A rubber track is driven by a wheel running between its two rows of inner lugs; please design that wheel. We need 20 a year and no tooling cost.

Belt: 58 mm pitch, cords 5 mm beyond the running face, lug rows 28 mm apart at the root. One turn must take fifteen pitches, with the wheel's pitch slightly over the belt's so that the driving pins enter clear of the lugs.

Pins: five, 12.08 mm in diameter, on a 244 mm circle, standing out on both sides. One pin may carry 443 N on a single lug row, 24 mm from the wheel's middle. Their retaining rings, under 20 mm across, must lie below the wheel's faces.

Hub, on the inboard face: a 51.9 mm spigot, 4 mm high; five M8 bolts on a 102 mm circle, in sleeves 12 mm outside. The shaft's end reaches 21 mm into the wheel, with a 24 mm washer under its nut. Mud and grit get everywhere.

HDPE sheds mud, does not corrode and mills easily from sheet, which suits 20 a year without a mould.

Equal pitch would need a 267 mm wheel: 15 × 58 / π, less 10 mm for the cords. At 269 mm the pitch is 58.4 mm, which gives the pins their clearance on entry. A thickness of 25 mm leaves 1.5 mm to each lug row.

The pins press into 12 mm holes. With one lug row loaded, the hole's edge sees about 14 MPa over the 21 mm between the recesses, against some 25 MPa for HDPE at yield. Recesses 20 mm wide and 2 mm deep on both faces hide the retaining rings.

The inboard face has a 52 mm recess, 6 mm deep, for the spigot, and a 28 mm well, 22 mm deep, for nut and shaft. The last 3 mm closes over the shaft except for a 14 mm eye. Ten 6.8 mm holes fill the pin circle.

The part in CadQuery (millimetres):

```python
"""Drive disc."""

import cadquery as cq

DISC_D, DISC_T, DISC_EYE = 269, 25, 14  # the wheel's pitch is 0.8% over the track's, so that each pin enters clear of its lug
RIM_R, RIM_HOLES, RIM_HOLE_D = 122, 15, 6.8
HUB_BOLT_R, HUB_BOLTS, DRIVE_PINS = 51, 5, 5
PILOT_D = 52
RECESS_H = 6
PIN_D = 12
PIN_RECESS_D, PIN_RECESS = 20, 2  # the circlips lie under the disc's faces, clear of the lugs
HUB_SLEEVE = (8.5, 12)
NUT_WELL_D, NUT_WELL = 28, 22  # room for the shaft nut in the drive disc
LEAD_IN = 0.5


def make_idler_disc():
    """The hub's face is z = 0."""
    return (
        cq.Workplane("XY")
        .circle(DISC_D / 2)
        .extrude(DISC_T)
        .cut(cq.Workplane("XY").circle(PILOT_D / 2).extrude(RECESS_H))
        .faces("<Z")
        .edges(cq.selectors.RadiusNthSelector(0))
        .chamfer(LEAD_IN)
        .faces(">Z")
        .workplane()
        .hole(DISC_EYE)
        .polarArray(HUB_BOLT_R, 0, 360, HUB_BOLTS)
        .hole(HUB_SLEEVE[1])
        .polarArray(RIM_R, 0, 360, RIM_HOLES)
        .hole(RIM_HOLE_D)
    )


nut_well = cq.Workplane("XY").circle(NUT_WELL_D / 2).extrude(NUT_WELL)
pin_recesses = (
    cq.Workplane("XY")
    .polarArray(RIM_R, 0, 360, DRIVE_PINS)
    .circle(PIN_RECESS_D / 2)
    .extrude(PIN_RECESS)
)

result = (
    make_idler_disc()
    .cut(nut_well)
    .faces(">Z")
    .workplane()
    .polarArray(RIM_R, 0, 360, DRIVE_PINS)
    .cboreHole(PIN_D, PIN_RECESS_D, PIN_RECESS)  # every third hole is opened for a drive pin
    .cut(pin_recesses)
)
```
